When the battery is dead, an operator closes the circuit breaker with a handle. This shaft takes the turn from the handle to a crank inside. Lengths are from the shelf's front edge.

- Handle: blind bore of 16 mm, from 79 to 120 mm ahead, with a level 5 mm cross hole 95 mm ahead.
- Two bushes, bored 16 mm: from 63 to 79 mm ahead and from 14.5 to 30.5 mm behind.
- Crank: bored 16 mm, from 31 to 41 mm behind. Its 5 mm cross hole, in mid-thickness, runs from upper left to lower right at 45 degrees, seen from the front with the handle hanging.
- A sliding yoke passes 44 mm behind.
- The shaft is put in from the front, through the bearing and the crank.
- Load: 42 N m, and 2040 N on the crank's roller, 46 mm behind.
- Turns from -50 to 116 degrees. 600 a year, indoors.

Every bore on the way is 16 mm and the shaft enters from the front, so it is one plain diameter from end to end: 15.94 mm, which turns freely in the bushes. It is 159 mm long. The front end stops 2 mm short of the bottom of the handle's bore, and the rear end is flush with the crank, 3 mm clear of the yoke.

The crank's load hangs outside the rear bush. The weak section is the crank's cross hole, 10 mm from the load, where 186 mm³ is left in bending and 583 mm³ in torsion. There 2040 N x 10 mm and 42 N m give 110 and 72 MPa, about 165 MPa together. C45 takes that with a good margin, and it turns well. Zinc plating keeps off rust.

The two 5 mm cross holes stand 45 degrees apart, which fixes the crank's position to the handle's.

The model, in FreeCAD:

```python
"""Handle shaft."""

import math
import FreeCAD as App
import Part
from FreeCAD import Vector

RUN = 0.06
LEVER_T = 10
HANDLE_D = 16
HANDLE_PIN_Y = -95
CRANK_Y = 31
CRANK_PIN_LEAN = 45


def bar(d, start, end, lead=0.5):
    """A round bar along y with chamfered ends."""
    piece = Part.makeCylinder(d / 2, end - start, Vector(0, start, 0), Vector(0, 1, 0))
    rims = [e for e in piece.Edges if isinstance(e.Curve, Part.Circle)]
    return piece.makeChamfer(lead, rims)


def drill(y, d, lean=0):
    """A cross hole's cylinder at y, turned by lean about y from the x axis."""
    angle = math.radians(lean)
    axis = Vector(math.cos(angle), 0, -math.sin(angle))
    return Part.makeCylinder(d / 2, 2 * HANDLE_D, Vector(0, y, 0) - axis * HANDLE_D, axis)


shaft = bar(HANDLE_D - RUN, -118, CRANK_Y + LEVER_T)
shaft = shaft.cut(drill(HANDLE_PIN_Y, 5))
shaft = shaft.cut(drill(CRANK_Y + LEVER_T / 2, 5, CRANK_PIN_LEAN))

result = shaft
Part.show(result)
```
